Two jaws of a robot gripper must open and close together from one motor. Each jaw carries a steel rack, module 1 with a 20° pressure angle, and the racks lie on opposite sides of the motor shaft with their pitch lines 14 mm from its axis. I need the gear between them, 1,000 a year.

It turns in a round pocket, 32 mm across and 6 mm deep, with a guide rail lying over the top. The racks cover the pocket's height from 0.5 mm above its floor upward. The shaft is 8 mm thick with a 3 mm key that stands 1.2 mm proud.

The motor gives 2.5 N·m in service and 3 N·m at its peak, shared by both racks. The gear swings back and forth by about 33° and then holds its torque while a part is carried. Dust gets in, and nobody will grease it often.

The racks set the pitch radius, so the gear has 28 teeth. What remains is its width, its steel and its hold on the shaft.

The pocket gives 6 mm. I take 5 mm and leave 0.5 mm above and below; there is no room for a hub, nor for a set screw. At 3 N·m each rack gets 3 / (2 × 0.014) = 107 N. On one tooth that is about 107 / (5 × 1 × 0.35) = 61 MPa, so plain C45 does without hardening. It is blackened against rust.

The blank is turned and reamed, and the teeth are hobbed 0.1 mm thin for backlash, so that two racks and some dust don't jam it. The bore is 8.06 mm, which leaves room for retaining compound. A broached keyway carries the torque, and the compound keeps the gear from creeping along the shaft. Above the keyway 7.3 mm of steel remains below the teeth.

The model, in CadQuery:

```python
"""Gripper pinion."""

import math
import cadquery as cq

SLIP = 0.025
BOND = 0.03


def cos(degrees):
    return math.cos(math.radians(degrees))


def tan(degrees):
    return math.tan(math.radians(degrees))


GEAR_MODULE = 1
GEAR_TEETH = 28
GEAR_W = 5
BACKLASH = 0.1
GEAR_R = GEAR_MODULE * GEAR_TEETH / 2
MOTOR_SHAFT = 4
PINION_KEY = 3
PINION_KEYWAY = 1.4

base, root, tip = GEAR_R * cos(20), GEAR_R - 1.25 * GEAR_MODULE, GEAR_R + GEAR_MODULE


def flank(r):
    pressure = math.acos(base / r)
    half = (math.pi * GEAR_MODULE / 2 - BACKLASH) / (2 * GEAR_R) + tan(20) - math.radians(20) - math.tan(pressure) + pressure
    return r * math.cos(half), r * math.sin(half)


side = [flank(r) for r in (base, GEAR_R, tip)]
other = [(x, -y) for x, y in side]
tooth = (
    cq.Workplane("XY")
    .moveTo(*side[0])
    .threePointArc(side[1], side[2])
    .lineTo(*other[2])
    .threePointArc(other[1], other[0])
    .lineTo(root - 0.5, other[0][1])
    .lineTo(root - 0.5, side[0][1])
    .close()
    .extrude(GEAR_W)
)
bore = (
    cq.Workplane("XY")
    .circle(MOTOR_SHAFT + BOND)
    .extrude(GEAR_W)
    .union(
        cq.Workplane("XY").box(
            MOTOR_SHAFT + PINION_KEYWAY, PINION_KEY + 2 * SLIP, GEAR_W, centered=(False, True, False)
        )
    )
)
pinion = (
    cq.Workplane("XY")
    .circle(root)
    .extrude(GEAR_W)
    .polarArray(0, 0, 360, GEAR_TEETH)
    .eachpoint(lambda loc: tooth.val().moved(loc), combine=True)
    .cut(bore)
)

result = pinion
```
